On a manual probe station, a finger-turned M5 screw locks a carriage by pressing on the side of its steel guide rail. This part is the screw's nose and turns with it.

- The screw ends in a face 3.8 mm across, with a hole 2 mm across and 5 mm deep. The nose must stay on when the screw is backed off.
- The screw's end and the nose go in through a bore of 4.2 mm.
- The screw's axis lies 7.5 mm above the rail's foot. The rail's flank is flat from 6.15 to 9 mm; just below that is the ball track, which must not be touched.
- Thrust is about 200 N, from 0.2 N m on M5, and the nose rubs as it tightens.
- The rail must not be marked.
- 60 are needed a year, for a clean, dry room.

Brass C360 is softer than the steel rail, so the nose wears and the rail stays unmarked. It is a small round piece, turned from rod.

The contact face decides the shape. At the full 3.8 mm it would reach from 5.6 to 9.4 mm above the rail's foot and so overlap the ball track. A cone 0.7 mm long brings it down to 2.4 mm, which covers 6.3 to 8.7 mm and stays on the flat land. The pressure is 200 N / 4.5 mm² = 44 MPa, which brass carries.

The head is 3.8 mm across, flush with the screw's end, and passes the 4.2 mm bore. Behind it a shank of 1.96 mm is bonded into the 2 mm hole. The shank is 4 mm long in a hole of 5 mm, so the head's shoulder seats on the screw and takes the thrust, while spare adhesive has somewhere to go.

The part in FreeCAD (millimetres):

```python
"""Lock tip, from its contact face. Bears on the land above the guide rail's ball track."""

import FreeCAD as App
import Part
from FreeCAD import Vector

PLAY = 0.04  # gap for the adhesive round the shank, on the diameter
LOCK_TIP = (3.8, 4)
LOCK_TIP_SEAT = (2, 5)


def turned(profile):
    """Revolves an outline of (diameter, z) about z."""
    points = [Vector(d / 2, 0, z) for d, z in profile]
    face = Part.Face(Part.makePolygon(points + points[:1]))
    return face.revolve(Vector(0, 0, 0), Vector(0, 0, 1), 360)


(d, length), (seat, depth) = LOCK_TIP, LOCK_TIP_SEAT
end = length + depth - 1
part = turned([(0, 0), (2.4, 0), (d, 0.7), (d, length), (seat - PLAY, length), (seat - PLAY, end - 0.4), (seat - 0.3, end), (0, end)])

result = part
Part.show(result)
```
